Inside an underwater robot's pressure tube, a tray is fixed at its rear end only. This frame ties its free front end together, and the sliding battery carriage stops against it.

Zero is the stop, on the tube's axis; x forward, y port, z up. The tube, 103 mm in bore, slides on over the frame from the front. Behind the frame come two 6 mm guide rods at y ±38, z -20, ending at x 15. A deck lies with its underside at z 3 and takes M3 screws at x 22, y ±20. A keel bar has its top at z -45 and an M3 thread at x 21. Deck and bar both end at x 26.5, and the front cap begins at x 38.

A 5 mm optical sensor at y -38, z -6.5 watches the carriage arrive. A leak board, 36 mm wide and 1.6 thick, stands at the foot of the forward face, held by two 2.2 mm tapping screws at y ±13.5, z -36. If the drive stalls, the carriage pushes with 110 N, mostly on the port side. Forty a year.

The free end needs a shape that ties rods, deck and bar together yet leaves the middle open for leads. I use a ring, 102.2 mm across and 6 thick, with an 88 mm window. It clears the tube by 0.4 mm all round, enough to slide and close enough to steady the tray.

Two sockets, 12 mm across, reach 27 mm back to the stop. Each holds 15 mm of rod in a 6.3 mm bore, so the rods can follow the carriage. Their ends take the blow: 110 N on one socket's 82 mm² is 1.3 MPa, which is little for PA12. Bending asks more. The port socket stands 18 mm outboard of the nearest deck screw, so the push bends the frame with 1,980 N·mm. The bar that carries the deck, 7.5 x 6 mm, would see 44 MPa if it took all of that, close to the 48 or so at which PA12 breaks. The ring takes a share that I haven't worked out, so stall the drive against the first frame, and look for cracks beside the port deck block before more are made.

A bar across the window carries the deck on two blocks with threaded inserts, and a small foot sits on the keel bar. The sensor's holder ends 2 mm short of the stop, so the carriage never hits it. The leak board has a 2 mm recess, with a notch below for water to pass.

Laser sintering makes all this in one piece.

CAD program (FreeCAD, mm):

```python
"""Front frame. The stop, which is the brief's zero, lies at x = 43 here; y and z are the same."""

import FreeCAD as App
import Part
from FreeCAD import Vector

TUBE_BORE_R = 51.5
FRAME_R, FRAME_WINDOW_R, FRAME_T = TUBE_BORE_R - 0.4, 44, 6
REAR_FRAME_X, FRONT_FRAME_X = -206, 70  # their inner faces
BATTERY_X = -57
TRAVEL, CARRIAGE_L = 15, 170
REAR_STOP, FRONT_STOP = BATTERY_X - CARRIAGE_L / 2 - TRAVEL, BATTERY_X + CARRIAGE_L / 2 + TRAVEL
ROD_Y, ROD_Z, ROD_D, ROD_SOCKET = 38, -20, 6, 15
TRIM_Y = 38
TRIM_Z = -6.5
TAPPING_L = 9.5
TAPPING_PILOT = 1.7
KEEL_W = 16
KEEL_TOP = -45
LEAK_W = 36
LEAK_TOP = -30
LEAK_RECESS = 2
LEAK_HOLES = [(13.5, -36), (-13.5, -36)]
LIMBER = (8, 1.5)  # lets water pass under the frame
DECK_Z = 3
DECK_REAR = REAR_FRAME_X + 4
DECK_SCREWS = [(DECK_REAR + 5, 27), (DECK_REAR + 5, -27), (FRONT_FRAME_X - 5, 20), (FRONT_FRAME_X - 5, -20)]


def block(x1, x2, y, width, top, height):
    """Box from x1 to x2, centred on y, that hangs down from top."""
    return Part.makeBox(abs(x2 - x1), width, height, Vector(min(x1, x2), y - width / 2, top - height))


def rod(x1, x2, y, z, radius):
    """Cylinder along x, from x1 to x2."""
    return Part.makeCylinder(radius, abs(x2 - x1), Vector(min(x1, x2), y, z), Vector(1, 0, 0))


def frame_ring(x, way):
    """What this frame shares with the one at the tray's rear: the ring, the rod sockets that stop the carriage, the optical sensor's holder, the keel's foot and the leak board's seat. way points into the tray."""
    stop = REAR_STOP if way > 0 else FRONT_STOP
    outer = x - way * FRAME_T
    seat = outer + way * LEAK_RECESS

    ring = rod(x, outer, 0, 0, FRAME_R)
    ring = ring.makeChamfer(0.8, [e for e in ring.Edges if isinstance(e.Curve, Part.Circle)])
    window = rod(x, outer, 0, 0, FRAME_WINDOW_R).cut([
        block(x, outer, ROD_Y + 2, 15, 3, 28),
        block(x, outer, -ROD_Y - 2, 15, 3, 28),
        block(x, outer, 0, LEAK_W - 1, LEAK_TOP - 1, FRAME_R),
    ])
    ring = ring.cut(window)

    holder = block(x, stop - way * 2, -TRIM_Y, 9, TRIM_Z + 4.5, 13)
    holder = holder.makeFillet(2, [e for e in holder.Edges if e.BoundBox.XLength > 1])
    foot = block(x, x + way * 11, 0, KEEL_W, KEEL_TOP + 4, 4)
    solids = [holder, foot]
    solids += [rod(x, stop, y, ROD_Z, 6) for y in (ROD_Y, -ROD_Y)]
    solids += [rod(seat, seat + way * TAPPING_L, y, z, 3.3) for y, z in LEAK_HOLES]
    frame = ring.fuse(solids).removeSplitter()

    cuts = [Part.makeCylinder(1.7, 4, Vector(x + way * 6, 0, KEEL_TOP))]
    # the rods float, and follow the carriage
    cuts += [rod(stop, stop - way * (ROD_SOCKET + 0.4), y, ROD_Z, ROD_D / 2 + 0.15) for y in (ROD_Y, -ROD_Y)]
    cuts.append(rod(stop, outer, -TRIM_Y, TRIM_Z, 2.7))
    cuts.append(block(outer, seat, 0, LEAK_W + 1, LEAK_TOP, FRAME_R))
    cuts += [rod(x - TAPPING_L, x + TAPPING_L, y, z, TAPPING_PILOT / 2) for y, z in LEAK_HOLES]
    cuts.append(block(x - TAPPING_L, x + TAPPING_L, 0, LIMBER[0], -FRAME_R + LIMBER[1], 2 * LIMBER[1]))
    return frame.cut(cuts)


frame = frame_ring(FRONT_FRAME_X, -1)
deck_seats = [block(FRONT_FRAME_X, FRONT_FRAME_X + FRAME_T, 0, 2 * FRAME_WINDOW_R, DECK_Z, 7.5)]
deck_seats += [block(x - 5, x + 5, y, 9, DECK_Z, 7.5) for x, y in DECK_SCREWS[2:]]
insert_holes = [Part.makeCylinder(2, 6, Vector(x, y, DECK_Z - 6)) for x, y in DECK_SCREWS[2:]]
frame = frame.fuse(deck_seats).removeSplitter().cut(insert_holes)

result = frame.removeSplitter()
Part.show(result)
```
